A robot's turret is an iron casting, open on top so that the waist motor can be lifted out. Please design the lid, 400 a year.

Datum is the waist axis, x forward, y left, heights from the lower deck. The deck is level to x −89, rises to 50 mm at x −29, and is level again. The opening runs from x −186 to +30 and y −148 to +108; its left rear corner is an arc of 85 mm radius about (−101, 23). M4 threads stand at (−193, 0), (−193, −100), (−115, −155) and (−112, 113) on the lower deck, and at (10, −155) and (10, 115) on the upper.

The motor's round end cap, 76 mm across at (−98, −46), stands up to 43 mm. A sheet steel hood covers it, with walls at x −150 and y −98 and +6, and is to be fixed to the lid for good. Spatter falls on it.

The lid follows a stepped deck, so one sheet with two bends of about 40° does it. The bends lie 3 mm behind the deck's, at x −92 and −32, so the lid bears on the two level parts and stands 1.9 mm clear of the slope; the liquid gasket that it is bedded in fills that gap. I take 1.52 mm DC01, which folds well and lets the hood be welded on. It is cut by laser and powder coated together with the hood.

The sheet laps the opening by at least 9 mm all round, with its left rear corner cut back to follow the arc. Six 4.5 mm holes match the deck's threads, four below and two above the step.

The motor's cap rises through both the level part and the slope. The window therefore crosses the lower bend, from x −142 to about −50 and from y −90 to −2. That leaves 6 mm beside the cap, and about 6 mm of sheet inside the hood's side walls for the weld.

The model, in build123d:

```python
"""Turret cover. Heights count from the underside of the robot's base, so the lower deck lies at z = 350."""

import math
from typing import NamedTuple
from build123d import *

UP = Plane.XY
SIDE = Plane.XZ
CUT = Mode.SUBTRACT
PITCH = {3: 0.5, 4: 0.7, 5: 0.8, 6: 1, 8: 1.25, 10: 1.5, 12: 1.75, 16: 2}
CLEARANCE = {3: 3.4, 4: 4.5, 5: 5.5, 6: 6.6, 8: 9, 10: 11, 12: 13.5, 16: 18}
CAP_HEAD = {3: 5.5, 4: 7, 5: 8.5, 6: 10, 8: 13, 10: 16, 12: 18, 16: 24}
THIN = 1.52
HEAVY = 6.35


def polar(r, angle, u=0, v=0):
    return u + r * math.cos(math.radians(angle)), v + r * math.sin(math.radians(angle))


def oblong(u0, u1, v0, v1, r):
    """The four corner circles of a rounded rectangle."""
    return [(u0 + r, v0 + r, r), (u1 - r, v0 + r, r), (u1 - r, v1 - r, r), (u0 + r, v1 - r, r)]


class Screws(NamedTuple):
    """Screws across the joint at h = face. Their heads bear at face + grip."""
    plane: Plane
    points: list
    size: int
    length: int
    face: float
    grip: float
    kind: str = "ISO4762"

    def on(self, plane):
        return self._replace(plane=plane)

    @property
    def way(self):
        return math.copysign(1, self.grip)

    @property
    def depth(self):
        return math.ceil(self.length - abs(self.grip) + 1.6 * PITCH[self.size])


LOW_DECK = 350
HIGH_DECK = 400
DECK_STEP = (-92, -32)
HOOD = (-150, 30, -98, 6, 412)  # x from and to, y from and to, top
LOW_COVER_SCREWS = Screws(UP, [(-193, 0), (-193, -100), (-115, -155), (-112, 113)], 4, 12, LOW_DECK, THIN, "ISO7380")
HIGH_COVER_SCREWS = Screws(UP, [(10, -155), (10, 115)], 4, 12, HIGH_DECK, THIN, "ISO7380")


def outline(circles, inset=0):
    """The face inside a band drawn anticlockwise round circles (u, v, r); a negative r is a hollow corner."""
    circles = [(Vector(u, v), r - inset) for u, v, r in circles]
    normals = []
    for (a, ra), (b, rb) in zip(circles, circles[1:] + circles[:1]):
        normals.append(math.degrees(math.atan2(b.Y - a.Y, b.X - a.X) - math.acos((ra - rb) / (b - a).length)))
    arcs = []
    for (c, r), before, after in zip(circles, normals[-1:] + normals, normals):
        sweep = (after - before) % 360 if r > 0 else -((before - after) % 360)
        arcs.append([polar(r, before + sweep * k / 2, c.X, c.Y) for k in range(3)])
    with BuildSketch() as sketch:
        with BuildLine():
            for arc, following in zip(arcs, arcs[1:] + arcs[:1]):
                ThreePointArc(*arc)
                Line(arc[2], following[0])
        make_face()
    return sketch.sketch.face()


def polygon(corners):
    """The face inside corners (u, v) or (u, v, fillet radius)."""
    with BuildSketch() as sketch:
        with BuildLine():
            Polyline([c[:2] for c in corners], close=True)
        make_face()
        for c in corners:
            if len(c) > 2:
                fillet(sketch.vertices().sort_by_distance((*c[:2], 0))[0], c[2])
    return sketch.sketch.face()


def prism(face, plane, h0, h1, mode=Mode.ADD):
    return extrude(plane.offset(h0) * face, abs(h1 - h0), dir=plane.z_dir * math.copysign(1, h1 - h0), mode=mode)


def pins(plane, points, d, h0, h1, mode=Mode.ADD):
    with BuildSketch() as sketch:
        with Locations(*points):
            Circle(d / 2)
    return prism(sketch.sketch, plane, h0, h1, mode)


def holes(plane, points, d, h0, h1):
    pins(plane, points, d, h0, h1, CUT)


def clear(screws, sink=0):
    """Clearance holes, with a counterbore of that depth over the head's seat."""
    head = screws.face + screws.grip
    holes(screws.plane, screws.points, CLEARANCE[screws.size], screws.face - screws.way * 0.1, head)
    if sink:
        holes(screws.plane, screws.points, counterbore(screws), head, head + screws.way * sink)


def counterbore(screws):
    return CAP_HEAD[screws.size] + (1 if screws.size < 8 else 2)


def bend_radius(thick):
    return thick if thick < HEAVY else 9


def folded(path, thick, plane, h0, h1):
    """A bent strip whose right-hand face follows path."""
    points = [Vector(p) for p in path]
    ways = [(b - a).normalized() for a, b in zip(points, points[1:])]
    right, left = [], []
    for p, a, b in zip(points, ways[:1] + ways, ways + ways[-1:]):
        q, turn = p + Vector(-a.Y - b.Y, a.X + b.X) * (thick / (1 + a.dot(b))), a.cross(b).Z
        radii = [(), ()] if abs(turn) < 1e-6 else [(bend_radius(thick) + thick,), (bend_radius(thick),)][::1 if turn > 0 else -1]
        right.append((p.X, p.Y, *radii[0]))
        left.append((q.X, q.Y, *radii[1]))
    prism(polygon(right + left[::-1]), plane, h0, h1)


COVER_PATH = [(-200, LOW_DECK), (DECK_STEP[0], LOW_DECK), (DECK_STEP[1], HIGH_DECK), (40, HIGH_DECK)]

rear, front = COVER_PATH[0][0], COVER_PATH[-1][0]
with BuildPart() as cover:
    folded(COVER_PATH, THIN, SIDE, -122, 162)
    prism(polygon([(rear, -162, 25), (front, -162, 8), (front, 122, 8), (-135, 122, 60), (-180, 88, 60), (rear, 20, 30)]), UP, 340, 410, Mode.INTERSECT)
    ramp = Plane(Pos(DECK_STEP[0], 0, LOW_DECK) * Rot(0, -math.degrees(math.atan2(HIGH_DECK - LOW_DECK, DECK_STEP[1] - DECK_STEP[0])), 0))
    prism(outline(oblong(HOOD[0] + 8, DECK_STEP[0] + 20, HOOD[2] + 8, HOOD[3] - 8, 4)), UP, 340, 410, CUT)
    prism(outline(oblong(5, 55, HOOD[2] + 8, HOOD[3] - 8, 4)), ramp, -5, 5, CUT)
    clear(LOW_COVER_SCREWS)
    clear(HIGH_COVER_SCREWS)

result = cover.part
```
